This piece closes the underside of a toy car's chassis and traps the upper ends of three suspension links. Measure from the chassis's flat mounting face, its mid-plane and the line of the pivots. Two 6 mm balls sit half sunk in the face at ±22.5 mm; their 3 mm necks leave forward, 29 to 56° below level. A hinge's 4.6 mm stubs lie from ±5.5 to ±9 mm in slots 4.8 mm wide, axis 8.3 mm above the face. Between the stubs their link, 11 mm wide and 3.5 thick on a 5 mm hub, leaves forward, 16 to 42° below level. Bosses for 2.3 mm tapping screws stand at ±14.3 mm; between them the chassis is hollow. The belly is 5.7 mm below the face. There a door's tab, 14 mm wide and 1.5 thick, lies flush, held by an often-used M2.5 screw 1.2 mm behind the line. The room is 56 mm wide, 5 mm ahead of the line and 4.6 behind. A bad landing pulls one ball down with about 75 N. We need 200,000 a year.

The ball cups overhang their screws by 8.2 mm, so the bar uses the full 5.7 mm down to the belly. Beside a screw's well, 75 × 8.2 / (4.4 × 5.7² / 6) = 26 MPa, which ABS bears. Only the middle is hollowed, to a floor of 3 mm, or 1.5 mm above the door's tab.

Two fingers rise into the hinge slots. They locate the bar, and their hollowed tops close the hinge under the stubs. The cups are 6.2 mm across, with slots 4.8 mm wide for the necks, relieved below so that the links can swing.

The door's screw is used often, so it gets a brass insert in a boss. The insert goes in from above, and the screw draws it down onto a shoulder instead of out. A recess takes the door's tab.

Everything opens up or down, so a two-plate injection mould makes it without slides.

The part in FreeCAD (millimetres):

```python
"""Link retainer. Its two fingers enter the hinge slots of the chassis, locate the bar and close the hinge.
The mounting face lies at z = 83 and the line of the pivots at y = -36; forward is -y."""

import math
import FreeCAD as App
import Part
from FreeCAD import Vector

DRAFT = 1
CLEAR = 2.5
WELL = 5
CUP_D = 6.2
NECK_SLOT = 4.8
LINK_Y, HINGE_Z, SIDE_X, SIDE_Z = -36, 91.3, 22.5, 83  # on the chassis
HINGE_BORE = 4.8
HINGE_HUB = 5.5
HINGE_END = 9
BELLY_Z = 77.3
HULL_X = 28
HULL_Y = 41
BAY_END = 31.4
RETAINER_SCREW_X, DOOR_SCREW_Y, DOOR_T, DOOR_TAB = 14.3, 34.8, 1.5, 14
DOOR_SCREW_D = 2.5
INSERT_D, INSERT_L, INSERT_TOP, INSERT_BOSS_D = 3.5, 4, 86.6, 6.4  # brass, M2.5


def post(x, y, z0, z1, d, draft=DRAFT):
    """A round boss or core pin, d across at z0 and narrowing toward z1."""
    h = abs(z1 - z0)
    base, axis = Vector(x, y, z0), Vector(0, 0, z1 - z0)
    if draft:
        return Part.makeCone(d / 2, d / 2 - h * math.tan(math.radians(draft)), h, base, axis)
    return Part.makeCylinder(d / 2, h, base, axis)


def rod(a, b, d):
    """A cylinder from a to b."""
    axis = Vector(*b) - Vector(*a)
    return Part.makeCylinder(d / 2, axis.Length, Vector(*a), axis)


def pad(xs, ys, z0, z1, r=0, draft=DRAFT):
    """A block or pocket that spans xs and ys at z0 and narrows toward z1; a negative draft widens it."""
    (x0, x1), (y0, y1) = sorted(xs), sorted(ys)
    inset = abs(z1 - z0) * math.tan(math.radians(draft))
    plans = []
    for z, i in ((z0, 0), (z1, inset)):
        plans.append(Part.makePolygon([
            Vector(x0 + i, y0 + i, z),
            Vector(x1 - i, y0 + i, z),
            Vector(x1 - i, y1 - i, z),
            Vector(x0 + i, y1 - i, z),
            Vector(x0 + i, y0 + i, z),
        ]))
    block = Part.makeLoft(plans, True, True)
    return block.makeFillet(r, [e for e in block.Edges if e.BoundBox.ZLength > 0.1]) if r else block


def around(middle, half):
    return middle - half, middle + half


def ball(centre, d):
    return Part.makeSphere(d / 2, Vector(*centre))


RETAINER_SEAT = SIDE_Z - 2.4

front, back, floor = 0.2 - HULL_Y, -BAY_END, BELLY_Z + 2 * DOOR_T
bar = pad((0.2 - HULL_X, HULL_X - 0.2), (front, back), SIDE_Z, BELLY_Z, 1)
bar = bar.cut(pad((-10.4, 10.4), (front + 1.3, back - 1.2), SIDE_Z, floor, 0.6))
bar = bar.fuse(post(0, -DOOR_SCREW_Y, floor, INSERT_TOP, INSERT_BOSS_D, 0.6))
for s in (-1, 1):
    bar = bar.fuse(pad((s * (HINGE_HUB + 0.6), s * (HINGE_END + 0.3)), around(LINK_Y, HINGE_BORE / 2), floor, HINGE_Z - 1.7, draft=0.6))
    bar = bar.cut(ball((s * SIDE_X, LINK_Y, SIDE_Z), CUP_D))
    bar = bar.cut(post(s * RETAINER_SCREW_X, LINK_Y, BELLY_Z, RETAINER_SEAT, WELL))
    bar = bar.cut(post(s * RETAINER_SCREW_X, LINK_Y, RETAINER_SEAT, SIDE_Z, CLEAR, 0))
    bar = bar.cut(pad(around(s * SIDE_X, NECK_SLOT / 2), (front - 1, LINK_Y + 0.2), SIDE_Z, BELLY_Z, draft=-DRAFT))
    bar = bar.cut(pad(around(s * SIDE_X, NECK_SLOT / 2 + 1.2), (front - 1, LINK_Y), BELLY_Z, SIDE_Z - 3.2))  # room below for the link to swing
bar = bar.cut(rod((-HINGE_END - 1, LINK_Y, HINGE_Z), (HINGE_END + 1, LINK_Y, HINGE_Z), HINGE_BORE))
bar = bar.cut(pad(around(0, DOOR_TAB / 2 + 0.3), (-DOOR_SCREW_Y - 3.7, back + 2), BELLY_Z, BELLY_Z + DOOR_T, 1.5))
bar = bar.cut(post(0, -DOOR_SCREW_Y, BELLY_Z, INSERT_TOP, DOOR_SCREW_D + 0.4, 0))  # the door screw backs out into it
bar = bar.cut(post(0, -DOOR_SCREW_Y, INSERT_TOP, INSERT_TOP - INSERT_L, INSERT_D - 0.08, 0))  # the screw draws the insert onto the shoulder

result = bar.removeSplitter()
Part.show(result)
```
